A removable rifle rest stands on two upright steel pegs, each 17 mm in diameter and held in front of an armrest leg by a pair of these brackets, 27 mm apart in height. Taking the peg's axis as datum, the leg's front face is 22 mm behind it. The leg is an 18 mm square tube that leans 12 degrees sideways, so its middle is 2.9 mm to one side of the peg at one bracket and 2.9 mm to the other side at the second. The rest's 22 mm round tube sits on the upper bracket and turns there. At worst, 200 N presses down 555 mm in front of the peg. It all stays outdoors; a stand takes four, which makes 40,000 a year.

The load's moment, 200 x 0.555 = 111 N·m, becomes a pull in one bracket and a push in the other of 111 / 0.027 = 4.1 kN. A flat plate takes that in its own plane. In 3 mm S235, 32 mm wide with a 17.25 mm peg hole, the section beside the hole sees 93 MPa on average.

The rear is a fork 15 mm deep that straddles the leg, so it can be welded on three faces. A leaning 18 mm tube measures 18.4 mm across a level cut and shifts 0.6 mm through the plate's thickness, hence the 19.2 mm slot.

The outline is offset 2.9 mm from the hole. Turned over, the same blank suits the other height, and one stamping die makes all four. The narrowest metal beside the hole is 4.5 mm, one and a half thicknesses, and the front corners are rounded to 10 mm.

CAD program (OpenSCAD, mm):

```openscad
// Peg bracket.

$fn = 96;

PLATE = 3;
SPLAY = 12;
BRACKET_SPAN = 30;
BRACKET_W = 32;
BRACKET_NOSE = 14;
BRACKET_R = 10;
FORK_W = 19.2;
FORK_DEEP = 15;
FORK_R = 1.5;
PEG_HOLE = 17.25;
PEG_OUT = 22;
PEG_ASIDE = (BRACKET_SPAN - PLATE) / 2 * tan(SPLAY);  // the lower plate is turned over, and the peg stands upright on the splayed leg
EPS = 0.01;

// Each corner is [x, y, fillet radius]
HALF_OUTLINE = [
    [BRACKET_W / 2, -BRACKET_NOSE, BRACKET_R],
    [BRACKET_W / 2, PEG_OUT + FORK_DEEP, FORK_R],
    [FORK_W / 2, PEG_OUT + FORK_DEEP, FORK_R],
    [FORK_W / 2, PEG_OUT, FORK_R]
];
BRACKET_OUTLINE = concat(
    HALF_OUTLINE,
    [for (i = [len(HALF_OUTLINE) - 1 : -1 : 0])
        [-HALF_OUTLINE[i][0], HALF_OUTLINE[i][1], HALF_OUTLINE[i][2]]]
);

function xy(p) = [p[0], p[1]];
function unit(v) = v / norm(v);

// Arc that rounds the square corner p between its neighbours a and b
function corner_arc(a, p, b) =
    let (
        r = p[2],
        u = unit(xy(a) - xy(p)),
        v = unit(xy(b) - xy(p)),
        centre = xy(p) + r * (u + v),
        steps = $fn / 4
    )
    [for (i = [0 : steps])
        let (t = 90 * i / steps)
        centre - r * (v * cos(t) + u * sin(t))];

module rounded_outline(corners) {
    n = len(corners);
    polygon([
        for (i = [0 : n - 1])
            each corner_arc(corners[(i + n - 1) % n], corners[i], corners[(i + 1) % n])
    ]);
}

module bracket() {
    difference() {
        translate([PEG_ASIDE, 0, 0])
            linear_extrude(height = PLATE, center = true)
                rounded_outline(BRACKET_OUTLINE);
        cylinder(d = PEG_HOLE, h = PLATE + 2 * EPS, center = true);
    }
}

bracket();
```
